- Thumb lever that turns the spindle lock of a hand micrometer.
- Datum: outer end of the lock screw, z = 0, positive outward.
- Lock screw: hexagon 4.5 across flats, z = −2 to 0, with an M2.5 × 4 pan-head screw (head Ø5 × 2.1) that must enter it by 3 mm.
- The screw clamps after 40° of turn, but its hexagon can stop at any angle; the lever must be set within 15° of its wanted place, and moved on after wear.
- O-ring, Ø5 to Ø7, on the frame at z = −2.8. The hub squeezes it to 0.8 mm.
- Stop: a curved track in the frame, 4.2 radius, 1.5 wide, floor at z = −3.6. Its end must stop the open lever. Seen from outside, that end lies 25° counterclockwise of the open blade, and the track runs 114° clockwise from it, the way the lever shuts.
- Force: 50 N at the end of the lever. Reach limit 15 mm; height limit z = 4.
- Oily thumbs. 5,000 yearly.

A socket, a stop and a finger-shaped blade in one small piece suit die-cast zinc, satin-chromed.

The socket is two hexagons turned 30° apart, 4.55 mm across flats. It fits the screw in twelve places, so the lever is never more than 15° from its wanted angle. The hub, 8 mm across, reaches down to z = −2 and gives the O-ring its 0.8 mm gap. Under it a curved lug, 0.9 mm wide and 1.3 mm deep, runs 0.5 mm deep in the track.

The blade is round and tapers to its end at 13 mm. The die parts through its axis, so both halves release. Where it leaves the hub it is about 4.1 mm thick: 50 × 9 / 6.8 = 66 MPa, well within zinc's strength. The slim end is worse off: 0.8 mm from the tip it is 1.26 mm thick, and 50 N on the very tip gives 50 × 0.8 / 0.197 = 203 MPa, about zinc's yield, though short of the 280 MPa that breaks it. A thumb spreads the force: over the last 5 mm, the worst place is again at the hub, with 50 × 6.5 / 6.8 = 48 MPa.

A 1 mm web under the screw head leaves 3 mm of thread in the lock screw. A 5.2 mm recess surrounds the head. Socket, lug and hub are drafted.

The part in OpenSCAD (millimetres):

```openscad
// Lever. z = 0 is the floor of the socket; the die parts through the blade, which points along -Y.

$fn = 96;
eps = 0.01;

EDGE = 0.3;
HEX_AF = 4.5; // the lever's twelve-point socket slips on the hexagon in steps of 30 degrees
HEX_PLAY = 0.05;
SOCKET_L = 2;
HUB_D = 8;
HUB_TOP_D = 5.9;
HUB_H = 2.2;
HUB_WEB = 1;
BLADE_Z = 0.6;
BLADE = [[2.9, 2.15], [8, 1.55], [12.5, 0.55]]; // reach from the pivot, half width
LEVER_L = 13;
// stop of the open lever, under its blade
LUG_R = 4.2;
LUG_W = 0.9;
LUG_H = 1.3;
LUG_START = 19;
LUG_ARC = 24;
LEVER_SCREW = [2.5, 0.45, 4, 5, 2.1]; // ISO 7045

hole = LEVER_SCREW[0] + 0.2;
recess = LEVER_SCREW[3] + 0.2;

// Centre of the circle through three points.
function circle_centre(a, b, c) =
    let (u = b - a, v = c - a)
    a + [v.y * (u * u) - u.y * (v * v), u.x * (v * v) - v.x * (u * u)] / (2 * cross(u, v));

// Points of the arc from a towards b, without b itself.
function arc(centre, a, b, steps = 24) =
    let (
        r = norm(a - centre),
        start = atan2(a.y - centre.y, a.x - centre.x),
        end = atan2(b.y - centre.y, b.x - centre.x)
    )
    [for (i = [0 : steps - 1])
        let (t = start + (end - start) * i / steps)
        centre + r * [cos(t), sin(t)]];

// A solid turned about Z, from [diameter, z] corners.
module turned(points) {
    rotate_extrude()
        polygon([for (p = points) [p[0] / 2, p[1]]]);
}

module hub() {
    turned([
        [0, -SOCKET_L],
        [HUB_D - EDGE, -SOCKET_L],
        [HUB_D, BLADE_Z],
        [HUB_D - 0.1, HUB_WEB + 0.2],
        [HUB_TOP_D, HUB_H],
        [0, HUB_H]
    ]);
}

module blade() {
    root = [BLADE[0][1], -BLADE[0][0]];
    middle = [BLADE[1][1], -BLADE[1][0]];
    tip = [BLADE[2][1], -BLADE[2][0]];
    end = [0, -LEVER_L];

    // the nose arc runs on tangentially from the flank
    flank_centre = circle_centre(root, middle, tip);
    normal = (flank_centre - tip) / norm(flank_centre - tip);
    chord = end - tip;
    nose_centre = tip + normal * (chord * chord) / (2 * (chord * normal));

    translate([0, 0, BLADE_Z])
        rotate([-90, 0, 0])
            rotate_extrude()
                polygon(concat(
                    arc(flank_centre, root, tip),
                    arc(nose_centre, tip, end),
                    [end, [0, -BLADE[0][0]]]
                ));
}

// the lug is a curved bar with round ends, drafted by 1 degree
module lug() {
    lug_bottom = -SOCKET_L - LUG_H;
    top_w = (LUG_W + 0.1) / 2;
    bottom_w = top_w - (BLADE_Z - lug_bottom) * tan(1);

    rotate([0, 0, LUG_START - 90 - LUG_ARC]) {
        rotate_extrude(angle = LUG_ARC)
            polygon([
                [LUG_R - top_w, BLADE_Z],
                [LUG_R + top_w, BLADE_Z],
                [LUG_R + bottom_w, lug_bottom],
                [LUG_R - bottom_w, lug_bottom]
            ]);
        for (angle = [0, LUG_ARC])
            rotate([0, 0, angle])
                translate([LUG_R, 0, lug_bottom])
                    cylinder(h = BLADE_Z - lug_bottom, r1 = bottom_w, r2 = top_w);
    }
}

// the socket widens by 1 degree a side towards its mouth
module socket() {
    depth = SOCKET_L + eps;
    floor_af = HEX_AF + HEX_PLAY;
    mouth_af = floor_af + 2 * depth * tan(1);
    for (turn = [0, 30])
        rotate([0, 0, turn])
            translate([0, 0, -depth])
                cylinder(h = depth, d1 = mouth_af / cos(30), d2 = floor_af / cos(30), $fn = 6);
}

module lever() {
    difference() {
        union() {
            hub();
            blade();
            lug();
        }
        turned([
            [0, -eps],
            [hole, -eps],
            [hole + 0.1, HUB_WEB],
            [recess, HUB_WEB],
            [recess + 0.2, 2 * HUB_H],
            [0, 2 * HUB_H]
        ]);
        socket();
    }
}

lever();
```
